Our barn robot charges by driving its nose against a dock, whose sprung contacts bring 25 A at 24 V. We need the contact faces on the robot. There are two, one above the other, so 800 a year, and one part number should serve both places.

Each lies in a shallow pocket in the plastic nose, curved to a radius of 625 mm. Along the curve the pocket is 503 mm long. Each face has 33.5 mm of height there. The pocket's two corners away from the other face are rounded to about 30 mm. M5 screws hold each face 20° either side of the middle, 16 mm from the pocket's side away from the other face, and the lead is clamped at one of them. The dock may touch anywhere along the length, pressing with about 20 N, some twelve times a day. Ammonia, wet feed, hosing.

The face must stay bare metal in ammonia and wet feed, so it is 304 stainless. Copper would conduct better, but the current allows steel. If the dock touches the far end, 25 A runs 470 mm through a section of 31 by 2 mm. That is 5.5 milliohms: 0.14 V lost and 3.4 W of heat.

The strip is laser-cut from 2 mm sheet, rolled to an inner radius of 625 mm and brushed. It spans 46° of the curve, about 502 mm, and at 31 mm high it leaves clearance to the other strip's side of the pocket.

Two corners, both on the same long edge, are rounded to 30 mm to follow the pocket. Two 5.5 mm holes lie 20° either side of the middle. The strip is symmetrical end to end, so turned upside down it fits the other place, and one part serves both.

The model, in FreeCAD:

```python
"""Charging strip."""

import FreeCAD as App
import Part
from FreeCAD import Vector

RECESS_R = 625
STRIP_W = 31
STRIP_T = 2
STRIP_HALF = 23
STRIP_SCREW_AT = 20
STRIP_END_R = 30
CLEAR = {3: 3.4, 4: 4.5, 5: 5.5, 6: 6.6, 8: 9, 10: 11, 16: 18}
ALONG_X = App.Rotation(Vector(1, 1, 1), 120)


def radial(angle, r, z):
    """A place about the axis of the strip's curve, whose own z points outward."""
    turn = App.Placement(Vector(0, 0, 0), App.Rotation(Vector(0, 0, 1), angle))
    return turn * App.Placement(Vector(r, 0, z), ALONG_X)


def bore(d, z0, z1, place):
    return Part.makeCylinder(d / 2, z1 - z0, Vector(0, 0, z0)).transformed(place.toMatrix())


def rolled(r, t, z0, z1, start, end):
    """A strip rolled to the inner radius r, between two angles."""
    outer = Part.makeCylinder(r + t, z1 - z0, Vector(0, 0, z0), Vector(0, 0, 1), end - start)
    outer.rotate(Vector(0, 0, 0), Vector(0, 0, 1), start)
    inner = Part.makeCylinder(r, z1 - z0 + 2, Vector(0, 0, z0 - 1))
    return outer.cut(inner).Solids[0]


def nose_pad(r, t, z0, z1, half, radius, rounded):
    """A band round the hood's nose, with its corners rounded at the heights named."""
    pad = rolled(r, t, z0, z1, 270 - half, 270 + half)
    corners = [
        e for e in pad.Edges
        if isinstance(e.Curve, Part.Line) and any(abs(e.CenterOfMass.z - z) < 0.01 for z in rounded)
    ]
    return pad.makeFillet(radius, corners)


strip = nose_pad(RECESS_R, STRIP_T, -STRIP_W / 2, STRIP_W / 2, STRIP_HALF, STRIP_END_R, [STRIP_W / 2])
for s in (-1, 1):
    strip = strip.cut(bore(CLEAR[5], -1, STRIP_T + 1, radial(270 + s * STRIP_SCREW_AT, RECESS_R, 0)))

result = strip
Part.show(result)
```
